A welding robot's hose and fibre bundle hangs in an arch over its forearm. We need the arm that holds the hanging point up, fixed to the elbow.

Measure from the midpoint between the two M8 threads in the elbow's top pad. They lie 15 mm ahead of and behind it. The pad is 76 mm long and 42 mm wide, and its front edge is 41 mm ahead of that midpoint. The hanging point is a crossbar, 24 mm long fore and aft, held by two M5 bolts 13 mm apart across. It must sit level, with its centre 389 mm ahead of the midpoint and its underside 132 mm above the pad.

The forearm rolls about an axis 60 mm below the pad. From 274 mm ahead, its covers sweep a 90 mm radius. The bundle tugs with up to 100 N, and the crossbar shouldn't give more than 8 mm. Spatter falls on everything. Quantity: 300 a year.

A level bar off the pad would be struck by the forearm's covers, which sweep up to 30 mm above it. So the strip rises at 26° from the pad and bends back level for the crossbar. Where the covers begin, its underside is about 108 mm up, 78 mm clear of them.

Stiffness sets the section. With 100 N pressing down 348 mm ahead of the pad's edge, a 32 x 8 mm flat gives about 5 mm, and about 7 when tugged up at the worst slant; 6 mm stock would give 13 or more. The stress at that edge is 35 N m / 341 mm³ = 102 MPa. An upward tug gives 37 N m / 245 mm³ = 152 MPa across the front screw's hole, still well within S355.

One flat, laser cut and bent twice, needs no welding, so it can't warp. The inside radius is 12 mm, one and a half times the thickness. The foot is 76 mm long, as long as the pad, with two 9 mm holes. The level end runs 14 mm past the crossbar's centre, so the bar is supported over its whole 24 mm.

CAD program (build123d, mm):

```python
"""Mast. x runs ahead and z up from the pad. x = 0 is the foot's rear end, 29 mm behind the midpoint between the M8 threads."""

import math
from types import SimpleNamespace as Sizes
from build123d import *

CLEAR = {3: 3.4, 4: 4.5, 5: 5.5, 6: 6.6, 8: 9, 10: 11, 12: 13.5, 16: 18}
MAST_PITCH = 30
MAST_W, MAST_T, MAST_BEND_R, MAST_ANGLE = 32, 8, 12, 26
MAST_HEEL = 29
MAST_LEGS = (76, 276, 94)
CROSSBAR_AT = 80
WAYS = {"+X": (1, 0, 0), "-X": (-1, 0, 0), "+Y": (0, 1, 0), "-Y": (0, -1, 0), "+Z": (0, 0, 1), "-Z": (0, 0, -1)}


def spot(side, level, at=(0, 0)):
    place = list(at)
    place.insert("XYZ".index(side[1]), level)
    return tuple(place)


def face(side, level, at=(0, 0)):
    return Plane(spot(side, level, at), (0, 1, 0) if side[1] == "X" else (1, 0, 0), WAYS[side])


def polar(r, angle, at=(0, 0)):
    return at[0] + r * math.cos(math.radians(angle)), at[1] + r * math.sin(math.radians(angle))


def ring(d, count, start=0, at=(0, 0)):
    return [polar(d / 2, start + 360 * k / count, at) for k in range(count)]


CROSSBAR_SCREWS = ring(13, 2, 90)
MAST = Sizes(t=MAST_T, r=MAST_BEND_R, legs=list(zip(MAST_LEGS, [MAST_W] * 3, (MAST_ANGLE, -MAST_ANGLE, 0))),
             holes=[(0, MAST_HEEL + u, 0, CLEAR[8]) for u, _ in ring(MAST_PITCH, 2)] + [(2, CROSSBAR_AT, v, 6) for _, v in CROSSBAR_SCREWS])


def leg_places(strip):
    """Where the underside of each leg begins, and how high above its end the bend's axis lies."""
    place, places = Location(), []
    for long, _, angle in strip.legs:
        pivot = strip.r + strip.t if angle > 0 else -strip.r
        places.append((place, pivot))
        place = place * Pos(long, 0, pivot) * Rot(0, -angle, 0) * Pos(0, 0, -pivot)
    return places


strip = MAST

places = leg_places(strip)
with BuildPart() as piece:
    for (long, wide, angle), (place, pivot) in zip(strip.legs, places):
        with Locations(place):
            Box(long, wide, strip.t, align=(Align.MIN, Align.CENTER, Align.MIN))
        if angle:
            end = Face.make_rect(wide, strip.t, face("+X", long, (0, strip.t / 2)))
            revolve(place * end, Axis((long, 0, pivot), (0, -math.copysign(1, angle), 0)).located(place), abs(angle))
    for leg, along, across, d in strip.holes:
        with Locations(places[leg][0] * Pos(along, across, strip.t / 2)):
            Cylinder(d / 2, strip.t + 1, mode=Mode.SUBTRACT)

result = piece.part
```
